Four motor arms of a quadcopter are clamped at their roots between two plates, and this is the lower one. From the aircraft's centre, M3 screws pass up through it at (±9.2, ±34) and (±18.3, ±26.5) mm to hold the arms, and at (±15.25, ±15.25) to hold the electronics. At full thrust the inner end of each arm presses down on it with about 160 N, some 11 mm inside that arm's screws; the ground is 5 mm below its underside, grit and grass are normal, and 2,000 are made a year.

The plate keeps the arm roots from levering downwards. It is routed from 3 mm carbon fibre epoxy sheet. If a 15 mm strip takes one arm's load, the bending stress is 160 x 11 / 22.5 = 78 MPa, which the laminate bears. A 2 mm sheet would see 2.25 times as much.

The outline covers only the roots: 77 mm long and about 46 mm at its widest, beside the outer arm screws. It narrows to 39 mm at the electronics' screws. At least 2.5 mm of sheet remains outside every hole.

All twelve holes are 3.2 mm, a plain clearance for M3. A central window 16 mm wide and 30 mm long takes out material between the two rows of electronics screws, where no arm is clamped. Every corner is rounded, so one small cutter can finish the plate flat on the table.

CAD program (CadQuery, mm):

```python
"""Bottom plate."""

import cadquery as cq

PLATE_T = 3
M3_HOLE = 3.2
CORNERS = [(-1, -1), (1, -1), (1, 1), (-1, 1)]
ROOT_POST = (9.2, 34)
PRESS_NUT = (18.3, 26.5)
STACK_PITCH = 30.5
BOTTOM_OUTLINE = [(0, -38.5, 0), (16.5, -38.5, 4), (23.8, -28.5, 4), (19.5, -19, 6), (19.5, 19, 6), (23.8, 28.5, 4), (16.5, 38.5, 4), (0, 38.5, 0)]
BOTTOM_WINDOW = [(0, -16, 3), (8, -9, 3), (8, 9, 3), (0, 16, 3)]


def prism(corners, height):
    """A prism through corners (x, y, radius)."""
    body = cq.Workplane("XY").polyline([c[:2] for c in corners]).close().extrude(height)
    for x, y, radius in corners:
        if radius:
            corner = cq.selectors.NearestToPointSelector((x, y, height / 2))
            body = body.edges("|Z").edges(corner).fillet(radius)
    return body


def both_sides(half):
    """The whole of an outline that is symmetric about x = 0."""
    half = [c for c in half if c[0] or c[2]]
    return half + [(-x, y, r) for x, y, r in reversed(half) if x]


def four(x, y):
    return [(i * x, j * y) for i, j in CORNERS]


STACK_HOLES = four(STACK_PITCH / 2, STACK_PITCH / 2)

result = (
    prism(both_sides(BOTTOM_OUTLINE), PLATE_T)
    .cut(prism(both_sides(BOTTOM_WINDOW), PLATE_T))
    .faces(">Z")
    .workplane(origin=(0, 0, 0))
    .pushPoints(four(*ROOT_POST) + four(*PRESS_NUT) + STACK_HOLES)
    .hole(M3_HOLE)
)
```
